Inside the neck of a pipette, a 3 mm ground stem moves twelve pistons, and this part centres the stem's upper end in an aluminium tube, takes the return spring's thrust and acts as the upper stop. From the tube's lower end, its bore is reamed to 9.5 mm for 42.5 mm, drilled to 9.3 mm up to 43 mm, and then closes in a drill cone to 7 mm. The spring, wound 9.2 mm outside and 7.4 mm inside, with 17 active coils and 60 mm long when free, pushes up with 13 to 23 N; its upper end travels between 23.6 and 40.2 mm, and it must not rub on the bore. At its shortest the spring is 21.5 mm long, and a spigot 9.5 mm long enters it from below. A clip on the stem, 3 mm above the spring's upper end, takes the thrust. It works at 15 to 40 °C in damp air; 5,000 are needed a year.

Acetal runs dry on aluminium, and turning lets me cut outside and bore in one chucking, so that they run true to each other.

The running flange is 9.44 mm across, 0.06 mm under the bore. Between 20 and 40 °C it gains about 0.016 mm on the tube; the rest is for damp and for the press fit on the stem, where the bore is 2.97 mm.

The flange is 2 mm thick, and above it stands a nose 8.8 mm across and 1 mm high, which fills the distance to the clip. At the top of the stroke the nose's edge meets the drill cone, while the flange is still 0.35 mm inside the reamed length.

Below, a 6.9 mm sleeve, 40 mm long, fills the spring at every length. A 9.5 mm spigot at each end would leave 19 mm of the spring bare when it is longest, at 38 mm. Free, the spring is 7.2 times as long as its mean diameter, and between flat ends such a spring bows sideways once it is squeezed by about a quarter. This one always is, by 36 to 64%, so its middle would bow onto the bore. Only the part's top 12 mm is tight on the stem; below that the bore is 3.3 mm, drilled from the sleeve's end in the same chucking.

The sleeve runs through the spring's seat and the frame under the tube. I ask the seat's designer to leave out the opposite spigot and open the hole to 7.2 mm, and the frame's designer to open the hole there from 6.6 to 7.2 mm; both then clear the sleeve by 0.15 mm. The sleeve never leaves the seat's hole, and its end stays 1.7 mm above the clip on the piston bar.

The spring itself must be slimmer. Squeezed from 60 to 21.5 mm, it grows by about 0.06 mm across, which leaves the 9.2 mm coils 0.12 mm at the bore. Even a 7.2 mm spigot would leave them 0.13 mm, and can itself shift 0.03 mm with the flange, so they would touch the bore first, by about 0.04 mm. I therefore ask the spring's designer for 8.9 mm outside and 7.1 mm inside, within 0.1 mm, with 18 active coils and 58.5 mm long when free. Squeezed, that leaves 0.27 mm at the bore against 0.16 mm at the sleeve, shift included; at its widest, 0.22 against 0.21 mm. The spring becomes 5% stiffer, but being shorter it still pushes with 13 to 23 N.

The part in OpenSCAD (millimetres):

```openscad
// Guide ring. Tight on the stem, it runs in the neck tube; its nose is the upper stop.
// X runs up the stem, from the spring's upper end

$fn = 96;

STEM_D = 3;
GUIDE_T = 2;
GUIDE_NOSE = 1;
SLEEVE_D = 6.9;
SLEEVE_L = 40;  // so that it never leaves the hole in the spring's seat
TUBE_BORE = 9.5;

GUIDE_D = TUBE_BORE - 0.06;
GUIDE_BORE = STEM_D - 0.03;
SLEEVE_BORE = STEM_D + 0.3;
GRIP_END = GUIDE_T + GUIDE_NOSE - 12;  // tight on the stem above this, free below
NOSE_D = 8.8;

// A round piece about X, from the corners [x, diameter] of its section.
module turned(rows) {
    rotate([0, 90, 0])
        rotate_extrude()
            polygon([for (r = rows) [r[1] / 2, r[0]]]);
}

// A flange with a sleeve that fills the piston spring and keeps the coils off the tube's bore
function sleeve(d) = [
    [-SLEEVE_L, SLEEVE_D - 1],
    [1 - SLEEVE_L, SLEEVE_D],
    [0, SLEEVE_D],
    [0, d - 0.3],
    [0.3, d]
];

turned(concat(
    [[-SLEEVE_L, SLEEVE_BORE]],
    sleeve(GUIDE_D),
    [
        [GUIDE_T, GUIDE_D],
        [GUIDE_T, NOSE_D],
        [GUIDE_T + GUIDE_NOSE, NOSE_D],
        [GUIDE_T + GUIDE_NOSE, GUIDE_BORE],
        [GRIP_END, GUIDE_BORE],
        [GRIP_END - 0.2, SLEEVE_BORE]
    ]
));
```
